Two of these brace the upright of a clear desk-top motor model against its base, so 2,000 are needed a year. They stay in view.

Datum: the corner where the upright's rear face meets the base's top.
- Upright: 8 mm thick, with a notch at its foot 8.6 wide and 6.2 high, and a clearance hole 10 mm up for an M3 x 16 screw from the front.
- Base: 8 mm thick, with a slot 14.4 long and 8.6 wide, centred 23.5 behind.
- Overhead: screw heads under the lowest coil, 28.4 mm up, from 5 to 36 mm behind.
- Behind: a circuit board starts at 50 mm.
- Load: 1.1 Nm on each gusset, tipping the upright forward or back.
- It must hold the upright square while the adhesive sets.

The slots call for 8 mm sheet, and clear acrylic keeps the view. It's laser cut, then its front edge is tapped in a jig.

The gusset is a triangle 28 mm high at the upright, falling to 4 mm at 43 mm behind, which keeps it under the coil's screw heads and short of the board. Backward loads press the upright against its front edge. Forward loads go through the M3 screw. If the screw takes all 1.1 Nm at its 10 mm height, it pulls 110 N; over 8 mm of engaged thread that is about 1.5 MPa on the acrylic. The thread is 10 mm deep, so the screw can't bottom.

A toe 8 mm long and 6 high enters the upright's notch and stops the gusset swinging about its one screw. The 14 mm tab is cemented into the base.

CAD program (CadQuery, mm):

```python
"""Gusset."""

import cadquery as cq

thick = 8
gusset_l = 43
gusset_h = 28
gusset_tip = 4
gusset_tab, gusset_tab_at, toe_h, gusset_screw_z = 14, 23.5, 6, 10
gusset_thread = 10


def tapped_hole(plane, d, pitch, depth):
    """A blind thread under a plane, with its tap drill two pitches deeper."""
    thread = cq.Workplane(plane).circle(d / 2).extrude(-depth)
    drill = cq.Workplane(plane).circle((d - pitch) / 2).extrude(-(depth + 2 * pitch))
    return thread.union(drill)


side = [(-thick, 0), (gusset_l, 0), (gusset_l, gusset_tip), (0, gusset_h), (0, toe_h), (-thick, toe_h)]
tab = cq.Workplane("XY").center(gusset_tab_at, -thick / 2).rect(gusset_tab, thick).extrude(thick)

gusset = (
    cq.Workplane("XY")
    .polyline(side)
    .close()
    .extrude(thick)
    .edges("|Z and >Y")
    .fillet(1)
    .union(tab)
    .cut(tapped_hole(cq.Plane(origin=(0, gusset_screw_z, thick / 2), xDir=(0, 1, 0), normal=(-1, 0, 0)), 3, 0.5, gusset_thread))
)

result = gusset
```
